- Datum: middle of the drive module's stud pattern, at its lower rim; x toward the wheel, y rearward, z up.
- This part closes the module from below, carries its 30 g gear motor and plugs on studs.
- Studs below: x ±8, y ±16 and ±32; 9.4 mm wide, 4.5 mm high.
- Gear case: x -4.8 to 14, y -1.8 to 35.2, z 8 to 30.4; shaft at y 24, z 19.2. Its upper and lower rear edges are rounded by 5 mm. Behind it a tab, 2.6 mm thick, stands at x 4.6, z 16.7 to 21.7, and ends at y 39.7.
- The wheel's hub turns on the shaft, in the shell's slot: 8.4 mm across, from x 15.6 outward.
- Ahead of the gear case, centred on x 4.6, z 19.2: a neck 22.3 mm high and 17 mm wide to y -13, then a can 20 mm high and 15 mm wide to y -29. Both are round above and below and flat at the sides.
- Shell opening: x -14.9 to 17, y ±41. Its bosses end at z 28, at (-8.7, ±16) and (0, -35.5), for 2.2 mm screws.
- Shell slots to close underneath: 9.2 mm wide at the shaft; 5 mm wide at x -10.5 in the rear wall, for a grommet centred at z 11.
- Two 1.2 mm wires leave through the grommet. Children pull on them.
- Yearly need: 5,000.

One moulding does three jobs here: brick underside, motor cradle and cable clamp. ABS, injection moulded in a two-half mould, holds the stud fit.

- **Underside:** four 13.27 mm tubes and the wall ribs squeeze the studs by 0.02 mm. The sockets are 4.8 mm deep for 4.5 mm studs.
- **Cradle:** two 1.5 mm ribs, at y 2 and y 31.5, rise to z 20. Their pocket is 0.3 mm wider than the gear case at the bottom and flares upward, so the motor drops in.
- **Ends:** a saddle ahead of the case and a stop behind it leave 0.2 mm each. A second saddle guides the can.
- **Wires:** two forks with 1 mm slots pinch the 1.2 mm wires, and a 2.5 mm nylon cable tie round the pair, just ahead of the forks, keeps a pull off the motor's terminals. The slots alone would fail at this: a squeeze of under 0.2 mm holds only a few newtons, and a child can pull 50 N. The tie can't pass the slots. Drawn up to 40 N, it presses on the wires with 2π × 40 = 250 N, and at a friction of 0.3 it holds 75 N. It goes on before the wires are pressed in, with its head up and some slack left toward the motor. Its head is about 5 mm across and reaches x -8, so the cradle ribs end at x -6.95; that leaves them 2 mm beside the pocket, as on the wheel's side. A 1.5 mm wall along each side joins the forks: 50 N at z 11 would bend one fork alone with 125 MPa at its foot, where ABS yields at about 40, but bends the joined pair with only 14 MPa, or 23 MPa if the tie's head bears on their tips.
- **Screws:** hollow 7.4 mm posts rise to z 28. The screw heads sit inside them, clear of the studs.
- **Slots:** two tongues, each at least 0.3 mm narrower than its slot, close the shell under the shaft and the grommet.

The part in FreeCAD (millimetres):

```python
"""Motor floor right."""

import math
import FreeCAD as App
import Part
from FreeCAD import Vector

WALL, RIB = 1.5, 1.0
DRAFT, HOUSING_DRAFT = 0.7, 1  # bricks, ribs and bosses; walls of the housings
SLOPE, HOUSING_SLOPE = math.tan(math.radians(DRAFT)), math.tan(math.radians(HOUSING_DRAFT))
PLAY, SLIP, LEAD_IN, ROOT_R = 0.2, 0.3, 0.3, 0.6  # PLAY is a gap on one side, SLIP is on both together
PITCH, BRICK_GAP, BRICK_H = 16, 0.2, 9.6
STUD = 9.4
GRIP = 0.02  # squeeze of a stud at each tube and wall rib; as for all toy bricks, the moulds are tuned to 0.01 against a gauge brick
TUBE, TUBE_WALL, SOCKET_H = PITCH * math.sqrt(2) - STUD + 2 * GRIP, 1.0, 4.8
CLEARANCE = 2.4
POST_D = 7.4
POST_BORE = 5
AXLE_Y = 24
BLOCK_H = 4 * BRICK_H
SHAFT_H = BLOCK_H / 2
FLOOR_TOP = SOCKET_H + WALL
FLOOR_INSET = 1.25
FLOOR_R = 1.5
MOTOR_GRID = (2, 5)
BLOCK_SIDE = PITCH - BRICK_GAP / 2
BLOCK_OUT = 18
BLOCK_END = 42
MOTOR_OUTLINE = (-BLOCK_SIDE, BLOCK_OUT, -BLOCK_END, BLOCK_END)
SKIRT, CRADLE_RIB = 1.2, 1.5
SHAFT_SLOT = 9.2
MOTOR_SCREWS, MOTOR_POST_TOP = [(-8.7, -16), (-8.7, 16), (0, -35.5)], 28
CRADLE_YS, CRADLE_TOP, HORN, SADDLE_TOP, CAN_SADDLE_Y = (2, 31.5), 20, 2, 14, -20  # the short horn leaves room for the wires' cable tie
GROMMET_X = -10.5
GROMMET_Z = 11
GROMMET_WAIST = 5
FORK_YS, FORK_W, FORK_SLOT, FORK_TOP = (34.5, 37.5), 5, 1, 14  # strain relief of the motor's wires: a 2.5 mm cable tie round them stops on the front fork
GEAR_FACE = 14
GEAR_W = 18.8
GEAR_H = 22.4
GEAR_REAR = 11.2
GEAR_FRONT = -25.8
CAN_D = 20
TAB_L = 4.5
GEAR_MID = GEAR_FACE - GEAR_W / 2
WIRE_D = 1.2


def inset(outline, by):
    x0, x1, y0, y1 = outline
    return x0 + by, x1 - by, y0 + by, y1 - by


def row(count, pitch, middle=0):
    return [middle + (k - (count - 1) / 2) * pitch for k in range(count)]


def stud_places(grid):
    return [(u, v) for u in row(grid[0], PITCH) for v in row(grid[1], PITCH)]


def rounded_rect(outline, r, z):
    """The wire of a rectangle with round corners at height z."""
    x0, x1, y0, y1 = inset(outline, r)
    corners = [(x1, y1, 0), (x0, y1, 90), (x0, y0, 180), (x1, y0, 270)]
    arcs = [Part.makeCircle(r, Vector(x, y, z), Vector(0, 0, 1), a, a + 90) for x, y, a in corners]
    edges = []
    for arc, following in zip(arcs, arcs[1:] + arcs[:1]):
        edges += [arc, Part.makeLine(arc.Vertexes[-1].Point, following.Vertexes[0].Point)]
    return Part.Wire(edges)


def drafted_block(x0, x1, y0, y1, z, rise):
    """A block with its full size at z, which narrows by the draft up or down to z + rise."""
    root = (x0, x1, y0, y1)
    tip = inset(root, abs(rise) * SLOPE)
    low, high = (root, tip) if rise > 0 else (tip, root)
    # a wedge narrows along its y axis, so it is turned upright
    block = Part.makeWedge(low[0], min(z, z + rise), -low[3], -high[3], high[0],
                           low[1], max(z, z + rise), -low[2], -high[2], high[1])
    block.rotate(Vector(0, 0, 0), Vector(1, 0, 0), 90)
    return block


def slot(middle, side, y):
    """The cutter of a symmetric slot through a rib at y; side holds its right half in x and z."""
    points = [(middle + x, z) for x, z in side] + [(middle - x, z) for x, z in side[::-1]]
    profile = Part.makePolygon([Vector(x, y - CRADLE_RIB, z) for x, z in points + points[:1]])
    return Part.Face(profile).extrude(Vector(0, 2 * CRADLE_RIB, 0))


def tubes(places, height, size=TUBE):
    """Tubes that have their size at z = 0, and the studs' taper up to their root."""
    outer = Part.makeCone(size / 2, size / 2 + height * SLOPE, height)
    inner = Part.makeCone(size / 2 - TUBE_WALL, size / 2 - TUBE_WALL - height * HOUSING_SLOPE, height)
    tube = outer.cut(inner)
    return [tube.translated(Vector(x, y, 0)) for x, y in places]


def tube_places(grid):
    return stud_places((grid[0] - 1, grid[1] - 1))


def wall_ribs(grid, walls, z):
    """The wall ribs of a brick's underside, from their root z; they taper to their standard sizes at z = 0."""
    grow, (x0, x1, y0, y1) = z * SLOPE, walls
    xs, ys = row(grid[0], PITCH), row(grid[1], PITCH)
    reach, half = STUD / 2 - GRIP - grow, RIB / 2 + grow
    ribs = []
    for v in ys:
        ribs.append(drafted_block(x0, xs[0] - reach, v - half, v + half, z, -z))
        ribs.append(drafted_block(xs[-1] + reach, x1, v - half, v + half, z, -z))
    for u in xs:
        ribs.append(drafted_block(u - half, u + half, y0, ys[0] - reach, z, -z))
        ribs.append(drafted_block(u - half, u + half, ys[-1] + reach, y1, z, -z))
    return ribs


def floor_body(outline, grid):
    """The floor that closes a block: a brick's underside."""
    edge = inset(outline, FLOOR_INSET)
    grow = SOCKET_H * SLOPE
    plate = Part.Face(rounded_rect(edge, FLOOR_R, SOCKET_H)).extrude(Vector(0, 0, WALL))
    outside = Part.makeLoft([rounded_rect(edge, FLOOR_R, SOCKET_H),
                             rounded_rect(inset(edge, grow), FLOOR_R - grow, 0)], True, True)
    inside = Part.makeLoft([rounded_rect(inset(edge, SKIRT), ROOT_R, SOCKET_H),
                            rounded_rect(inset(edge, SKIRT - grow), ROOT_R + grow, 0)], True, True)
    ribs = wall_ribs(grid, inset(edge, SKIRT / 2), SOCKET_H)
    return plate.multiFuse([outside.cut(inside)] + ribs + tubes(tube_places(grid), SOCKET_H))


def make_motor_floor_right():
    pocket, gear_bottom = (GEAR_W + SLIP) / 2, SHAFT_H - GEAR_H / 2
    neck_y, stop_y = AXLE_Y + GEAR_FRONT - PLAY - CRADLE_RIB / 2, AXLE_Y + GEAR_REAR + PLAY
    side_edge, rear_edge = BLOCK_OUT - FLOOR_INSET, BLOCK_END - FLOOR_INSET
    floor = floor_body(MOTOR_OUTLINE, MOTOR_GRID)
    solids, cuts = [], []

    # hollow posts for the screws
    post_h, bore_h = MOTOR_POST_TOP - FLOOR_TOP, MOTOR_POST_TOP - WALL - SOCKET_H
    for x, y in MOTOR_SCREWS:
        solids.append(Part.makeCone(POST_D / 2, POST_D / 2 - post_h * SLOPE, post_h, Vector(x, y, FLOOR_TOP)))
        cuts.append(Part.makeCone(POST_BORE / 2, POST_BORE / 2 - bore_h * SLOPE, bore_h, Vector(x, y, SOCKET_H)))
        cuts.append(Part.makeCylinder(CLEARANCE / 2, 2 * WALL, Vector(x, y, MOTOR_POST_TOP - 2 * WALL)))

    # cradle of the gear case, whose own fixing holes stay unused
    side = [(pocket, gear_bottom), (pocket + (CRADLE_TOP - gear_bottom) * SLOPE, CRADLE_TOP - 1), (pocket + 2 * LEAD_IN, CRADLE_TOP)]
    for y in CRADLE_YS:
        solids.append(drafted_block(GEAR_MID - pocket - HORN, BLOCK_OUT - WALL - 2 * PLAY, *row(2, CRADLE_RIB, y),
                                    FLOOR_TOP, CRADLE_TOP - FLOOR_TOP))
        cuts.append(slot(GEAR_MID, side, y))

    # saddles of the neck and the can, and the end stop
    for y, d in ((neck_y, GEAR_H), (CAN_SADDLE_Y, CAN_D)):
        solids.append(drafted_block(*row(2, GEAR_W, GEAR_MID), *row(2, CRADLE_RIB, y), FLOOR_TOP, SADDLE_TOP - FLOOR_TOP))
        cuts.append(Part.makeCylinder((d + SLIP) / 2, 2 * CRADLE_RIB, Vector(GEAR_MID, y - CRADLE_RIB, SHAFT_H), Vector(0, 1, 0)))
    solids.append(drafted_block(*row(2, CRADLE_RIB, GEAR_MID), stop_y, stop_y + TAB_L, FLOOR_TOP, SADDLE_TOP - FLOOR_TOP))

    # forks that pinch the motor's wires
    half, foot = FORK_SLOT / 2, GROMMET_Z - WIRE_D - PLAY / 2
    side = [(half, foot), (half + (FORK_TOP - foot) * SLOPE, FORK_TOP - ROOT_R), (half + LEAD_IN, FORK_TOP)]
    for y in FORK_YS:
        solids.append(drafted_block(*row(2, FORK_W, GROMMET_X), *row(2, CRADLE_RIB, y), FLOOR_TOP, FORK_TOP - FLOOR_TOP))
        cuts.append(slot(GROMMET_X, side, y))
    # walls that join the forks along their sides, against a pull on the tie
    for x in row(2, FORK_W - CRADLE_RIB, GROMMET_X):
        solids.append(drafted_block(*row(2, CRADLE_RIB, x), *FORK_YS, FLOOR_TOP, FORK_TOP - FLOOR_TOP))

    for rise in (SHAFT_H - SHAFT_SLOT / 3 - SOCKET_H, -SOCKET_H):  # tongue that closes the shaft's slot
        solids.append(drafted_block(side_edge - SKIRT / 2, BLOCK_OUT - PLAY / 2, *row(2, SHAFT_SLOT - SLIP, AXLE_Y),
                                    SOCKET_H, rise))
    for rise in (GROMMET_Z - GROMMET_WAIST / 3 - SOCKET_H, -SOCKET_H):  # tongue under the grommet
        solids.append(drafted_block(*row(2, GROMMET_WAIST - SLIP, GROMMET_X), rear_edge - SKIRT / 2, BLOCK_END - PLAY / 2,
                                    SOCKET_H, rise))
    cuts.append(Part.makeCylinder(SHAFT_SLOT / 2, 3 * WALL, Vector(BLOCK_OUT - 1.5 * WALL, AXLE_Y, SHAFT_H), Vector(1, 0, 0)))
    cuts.append(Part.makeCylinder(GROMMET_WAIST / 2, 3 * WALL, Vector(GROMMET_X, BLOCK_END - 1.5 * WALL, GROMMET_Z), Vector(0, 1, 0)))

    return floor.multiFuse(solids).cut(cuts).removeSplitter()


result = make_motor_floor_right()
Part.show(result)
```
